- Holds a temperature switch against the underside of a stainless 304 tank, 0.61 mm thick, so that it feels the tank run dry.
- Datum: centre of a 52 mm piezo disc bonded to the same underside. Nothing may touch the disc.
- Switch: 20 x 8 x 4 mm, 2 g, edges rounded 1 mm. It lies flat on the tank, its long side 1 mm from the disc's edge, so it spans 27 to 35 mm from the datum.
- It is slid in along its length, and glue is added afterwards.
- The tank's underside is flat to 50 mm from the datum; 7 mm is free below it.
- The tank shakes at 42 kHz and may pass 100 °C when dry.
- One per unit, 60,000 a year.

The holder must keep the switch in place even if heat softens the glue, so it is metal and welded on. Stainless 304 matches the tank and spot welds to it. At this volume it is stamped and bent from 0.38 mm strip.

The section is a Z. A foot lies flat on the tank on the side away from the disc, with about 7 mm of flat for the welds. It ends 43 mm from the disc's centre, inside the flat floor. An upright follows the switch's outer side. An arm then runs under the switch, with 4 mm of room at the upright and 3.8 mm at the tip, and stops 1.5 mm short of the side that faces the disc.

The strap is 10 mm wide, half the switch's length, and both ends are open for sliding it in. The inner bends are 0.5 mm: more than the strip's thickness, and small enough to clear the switch's rounded edges.

The arm is bent 0.2 mm nearer the tank at the tip because a level one, with 4 mm of room for a 4 mm switch, would only stop the switch from dropping. It wouldn't press, so once the glue softens the switch could slide out at an open end, or 1 mm sideways into the disc. The bent arm presses the switch to the tank with 3 to 4 N, at about 150 MPa in the strip; soft 304 yields at about 205 MPa. With a friction of 0.2 on both faces, 3 N holds the switch against a push of 2 x 0.2 x 3 = 1.2 N; it weighs 0.02 N. The arm is sprung down, away from the tank, by those 0.2 mm while the switch slides in.

CAD program (CadQuery, mm):

```python
"""Cut-out strap. Spot welded under the tank by its foot, on the side away from the disc; the cut-out (the temperature switch) is pushed under its arm.

The origin lies on the tank's underside at the cut-out's middle, 31 mm from the disc's centre. +Y points away from the disc, +Z up into the tank.
The arm is drawn free, as it stands before the cut-out springs it down.
"""

import cadquery as cq

CUT_OUT = (20, 8, 4)
STRAP_W, STRAP_T, STRAP_R, STRAP_TIP, STRAP_FOOT = 10, 0.38, 0.5, 2.5, 12  # tip and foot end so far from the cut-out's middle
STRAP_PRESET = 0.2  # the arm's tip stands so much nearer the tank, to press the cut-out

side, deep = CUT_OUT[1] / 2, CUT_OUT[2]
heel = deep + STRAP_T * (1 + STRAP_PRESET / (side + STRAP_TIP))  # outer corner under the upright; keeps the sloping arm even in thickness
strap = (
    cq.Workplane("YZ")
    .polyline([
        (-STRAP_TIP, -deep + STRAP_PRESET),
        (side, -deep),
        (side, 0),
        (STRAP_FOOT, 0),
        (STRAP_FOOT, -STRAP_T),
        (side + STRAP_T, -STRAP_T),
        (side + STRAP_T, -heel),
        (-STRAP_TIP, -deep - STRAP_T + STRAP_PRESET),
    ])
    .close()
    .extrude(STRAP_W / 2, both=True)
)

# bends: inside and outside radius
for y, z, radius in [
    (side, -deep, STRAP_R),
    (side + STRAP_T, -heel, STRAP_R + STRAP_T),
    (side + STRAP_T, -STRAP_T, STRAP_R),
    (side, 0, STRAP_R + STRAP_T),
]:
    strap = strap.edges("|X").edges(cq.selectors.NearestToPointSelector((0, y, z))).fillet(radius)

result = strap
```
